Needed: ten a year of the piece that clamps a bearing's outer ring onto its housing, in the slowly turning neck of an indoor robot head. Taking the housing's flat top as zero, the ring is 34.925 mm across and stands 1.91 mm proud; its face may be pressed only outside 31 mm, since the inner ring and a 28 mm disc turn within. The housing is a 41 mm square with 9.5 mm corners and has four M2.5 threads on a 42.6 mm circle at 45°. A steel foot sweeps over the whole area 3.12 mm up. The neck can tip the bearing with 8.4 N m.

Only 3.12 mm lies between housing and sweeping foot, and the clamp must still hold 8.4 N m. Steel gives a stiff lip in that height. The blank is laser-cut from 2.66 mm S235, then the recess is milled and the holes are countersunk in a jig.

- **Recess:** 35.1 mm across and 1.86 mm deep, 0.05 mm less than the ring stands proud. The screws therefore press the ring, not the housing, and the cap's top ends 0.4 mm under the foot.
- **Lip:** the 0.8 mm that is left reaches in to 31.8 mm, so it bears on the outer ring by 1.6 mm and stays clear of what turns.
- **Screws:** sunk flush, because a raised head would hit the foot. Tipping about the ring's far edge loads a pair at 32.5 mm: 8.4 / 0.0325 / 2 = 130 N each. When the turned neck tips toward a corner, one screw at 38.8 mm takes up to 8.4 / 0.0388 = 216 N. That is 64 MPa on the 3.39 mm² of an M2.5 thread, which a steel screw bears easily.
- **Outline:** the housing's own, blackened.

The part in OpenSCAD (millimetres):

```openscad
// Bearing cap. Its lip clamps the outer ring onto the housing's ledge; the screws are sunk, since the neck's foot sweeps over them.
// Origin on the cap's underside, which stays 0.05 above the housing's flat top; z points up to the foot.

$fn = 192;
eps = 0.01;

SLIP = 0.2;  // play on the diameter, round the bearing's outer ring
LEAD = 0.3;  // lead-in chamfer
CLOSE = 2.7;  // screw holes, for M2.5
SUNK_D = 5.6;
YAW_BEARING = [25.4, 34.925, 4.762];  // four-point contact, 1 x 1 3/8 x 3/16 inch: one row takes weight and tipping moment

// of the housing and the cap; the housing's ledge and the cap's lip reach in to this bore
HOUSING_W = 41;
HOUSING_ROUND = 9.5;
HOUSING_BORE = 31.8;

CAP_T = 2.66;
CAP_LIP = 0.8;
CAP_CIRCLE = 42.6;

DIAGONALS = [45, 135, 225, 315];
CAP_RECESS = YAW_BEARING[1] + SLIP;

// A hole from its mouth at z = 0 upwards, with a lead-in chamfer.
module bore(d, depth, lead = 0) {
    translate([0, 0, -eps])
        cylinder(d = d, h = depth + eps);
    if (lead > 0)
        translate([0, 0, -eps])
            cylinder(r1 = d / 2 + lead + eps, r2 = d / 2, h = lead + eps);
}

// A through hole with a 90 degree countersink in the cap's top.
module sunk_hole() {
    sink = (SUNK_D - CLOSE) / 2;
    translate([0, 0, -eps])
        cylinder(d = CLOSE, h = CAP_T + 2 * eps);
    translate([0, 0, CAP_T - sink])
        cylinder(r1 = CLOSE / 2, r2 = SUNK_D / 2 + eps, h = sink + eps);
}

module housing_outline() {
    offset(r = HOUSING_ROUND)
        square(HOUSING_W - 2 * HOUSING_ROUND, center = true);
}

difference() {
    linear_extrude(CAP_T)
        housing_outline();
    bore(HOUSING_BORE, CAP_T + eps);
    bore(CAP_RECESS, CAP_T - CAP_LIP, LEAD);
    for (angle = DIAGONALS)
        rotate([0, 0, angle])
            translate([CAP_CIRCLE / 2, 0, 0])
                sunk_hole();
}
```
